Warm air leaves a helicopter's cooling pack rearward at 6 m³/s and about 85 °C. This part must turn it down and out under the tail, and keep it off the plastic cowls.

Measure from the fan's axis and the pack's rear face. The pack is 690 mm wide and 900 high, with the fan in its middle. The fan is 600 mm across, and its motor reaches 190 mm back. Each side of the pack has three M6 threads, 27.5 mm ahead of the rear face, at heights of −355, −55 and +245 mm. Frame struts stand 358 mm each side of the middle at the pack, closing to 258 mm at 420 mm back. The tail's underside rises from about 510 mm below the axis to 310 over that length. The opening in it is 600 mm wide and ends in a half circle that reaches 465 mm back. A separate flat lid closes the top, 320 mm above the axis. Make 30 a year.

One sheet of 1.52 mm 5052 forms both sides and the back. It is laser-cut and given four bends, which needs no tooling at this volume, and aluminium isn't troubled by 85 °C.

The sides lap 55 mm over the pack and take six M6 screws through 6.6 mm holes. Behind the pack they close in by 15° each, which keeps them at least 10 mm from the struts. The back stands 420 mm behind the pack and 230 mm behind the fan motor, so the air has room to turn.

The bottom is open between two floor strips. Seen from below the outlet measures about 0.21 m², so the air leaves at some 28 m/s. The lower edge starts 435 mm under the fan's axis and rises to 275 mm at the back, following the tail's underside and staying above it. The top edge is straight and level, for the lid to be welded on.

The floor strips keep the air off the plastic. The hood is wider than the opening in the tail's underside, by 45 mm each side at the pack and by 76 mm at the back corners, and without the strips warm air would strike the cowl there. They end 20 mm inside the opening. From them the air drops at most 77 mm to the cowl, and a jet that spreads by 12° a side widens by 16 mm on the way. The strips are laser-cut from the same sheet and are 12 mm wide at their narrowest. They are welded to the sides and back, 8 mm above the sloping lower edge, when the lid is welded on.

The model, in build123d:

```python
"""Outlet hood, in the aircraft's own frame: y runs rearward and z up. The fan's axis lies at x = 0, z = 755, and the pack's rear face at y = 1400."""

import math
from functools import cache
from build123d import *

STATION_Y = 1230  # the rear main frame, from the middle of the aircraft
TUBE = 40  # the main frame tubes
CLEAR = {3: 3.4, 4: 4.5, 5: 5.5, 6: 6.6, 8: 9, 10: 11, 12: 13.5, 14: 15.5, 16: 17.5}
FRAME_X = 400
PAD = (30, 20)
RADIATOR_SIZE = (690, 900, 130)
RADIATOR_Y = STATION_Y + TUBE / 2 + PAD[1]
RADIATOR_BACK = RADIATOR_Y + RADIATOR_SIZE[2]
HOOD_T, HOOD_BEND, HOOD_LAP, HOOD_END, HOOD_TAPER = 1.52, 3, 55, 1820, 15
HOOD_Z, HOOD_SCREW_Z = (320, 480, 1075), (400, 700, 1000)  # its lower edge at the front and at the back, and its top
ARCH = {"nose": (305, 1950), "tail": (300, 1865)}  # half width and reach of the opening under each end
FLOOR_IN, FLOOR_UP = 20, 8  # the hood's floor strips end so far inside the tail's opening, and lie so far above the lower edge
X = Vector(1, 0, 0)
Z = Vector(0, 0, 1)
HIGH = (Align.CENTER, Align.CENTER, Align.MAX)
CUT = Mode.SUBTRACT


def tan(a):
    return math.tan(math.radians(a))


def facing(point, way, across=None):
    """A place at point whose z runs along way."""
    return Location(Plane(origin=point, z_dir=way, x_dir=across))


def hole(d, depth):
    Cylinder(d / 2, depth, align=HIGH, mode=CUT)


HOOD_SCREWS = [facing((side * RADIATOR_SIZE[0] / 2, RADIATOR_BACK - HOOD_LAP / 2, z), X * side) for side in (1, -1) for z in HOOD_SCREW_Z]
HOOD_HALF = [(RADIATOR_SIZE[0] / 2, RADIATOR_BACK - HOOD_LAP), (RADIATOR_SIZE[0] / 2, RADIATOR_BACK + 5), (RADIATOR_SIZE[0] / 2 - (HOOD_END - RADIATOR_BACK - 5) * tan(HOOD_TAPER), HOOD_END)]
HOOD_LINE = [(-x, y) for x, y in HOOD_HALF] + HOOD_HALF[::-1]
HOOD_SLOPE = [(RADIATOR_BACK + 15, HOOD_Z[0]), (HOOD_END - 15, HOOD_Z[1])]  # its lower edge follows the tail's underside


def hood_floor():
    """A strip along each side, which keeps the air off the cowl; it reaches 0.3 into the bent sheet, as its weld does."""
    (half, reach), ((y0, z0), (y1, z1)) = ARCH["tail"], HOOD_SLOPE
    rise = (z1 - z0) / (y1 - y0)
    top = FLOOR_UP + HOOD_T * math.hypot(1, rise)
    side = [(HOOD_HALF[0][0] + 0.3, RADIATOR_BACK + 0.5)] + [(x + 0.3, y + 0.3) for x, y in HOOD_HALF[1:]]
    with BuildPart() as floor:
        with BuildSketch(Plane.YZ):
            Polygon(*[(y, z0 + (y - y0) * rise + up) for y, up in ((RADIATOR_BACK, FLOOR_UP), (HOOD_END + 5, FLOOR_UP), (HOOD_END + 5, top), (RADIATOR_BACK, top))], align=None)
        extrude(amount=FRAME_X, both=True)
        with BuildSketch():
            Polygon(*side, *[(-x, y) for x, y in side[::-1]], align=None)
        extrude(amount=HOOD_Z[2], both=True, mode=Mode.INTERSECT)
        with BuildSketch():
            SlotOverall(2 * (reach - FLOOR_IN), 2 * (half - FLOOR_IN), rotation=90)
        extrude(amount=HOOD_Z[2], both=True, mode=CUT)
    return floor.part


@cache
def make_hood():
    floor = hood_floor()
    with BuildPart() as hood:
        extrude(Pos(0, 0, HOOD_Z[0]) * bent_section(HOOD_LINE, [HOOD_BEND] * 4, HOOD_T), HOOD_Z[2] - HOOD_Z[0], Z)
        with BuildSketch(Plane.YZ):
            Polygon(HOOD_SLOPE[0], (HOOD_END + 10, HOOD_Z[0]), (HOOD_END + 10, HOOD_Z[1]), HOOD_SLOPE[1], align=None)
        extrude(amount=FRAME_X, both=True, mode=CUT)
        add(floor)
        with Locations(*[place * Pos(0, 0, HOOD_T) for place in HOOD_SCREWS]):
            hole(CLEAR[6], HOOD_T)
    return hood.part


def bent_section(points, radii, thick):
    """The face of a bent sheet. points follow one side of it, and the metal lies to their left; radii are inside radii."""
    points, edges, ends = [Vector(*p) for p in points], [], []
    runs = [(b - a).normalized() for a, b in zip(points, points[1:])]
    for offset in (0, thick):
        here = points[0] + Z.cross(runs[0]) * offset
        ends.append([here])
        for corner, a, b, r in zip(points[1:], runs, runs[1:], radii):
            hand = math.copysign(1, a.cross(b).Z)
            r += thick * (hand > 0)
            centre = corner - a * r * tan(a.get_angle(b) / 2) + Z.cross(a) * r * hand
            arc = [centre - Z.cross(way) * (r * hand - offset) for way in (a, (a + b).normalized(), b)]
            edges += [Edge.make_line(here, arc[0]), Edge.make_three_point_arc(*arc)]
            here = arc[2]
        ends[-1].append(points[-1] + Z.cross(runs[-1]) * offset)
        edges.append(Edge.make_line(here, ends[-1][1]))
    return Face(Wire(edges + [Edge.make_line(p, q) for p, q in zip(*ends)]))


result = make_hood()
```
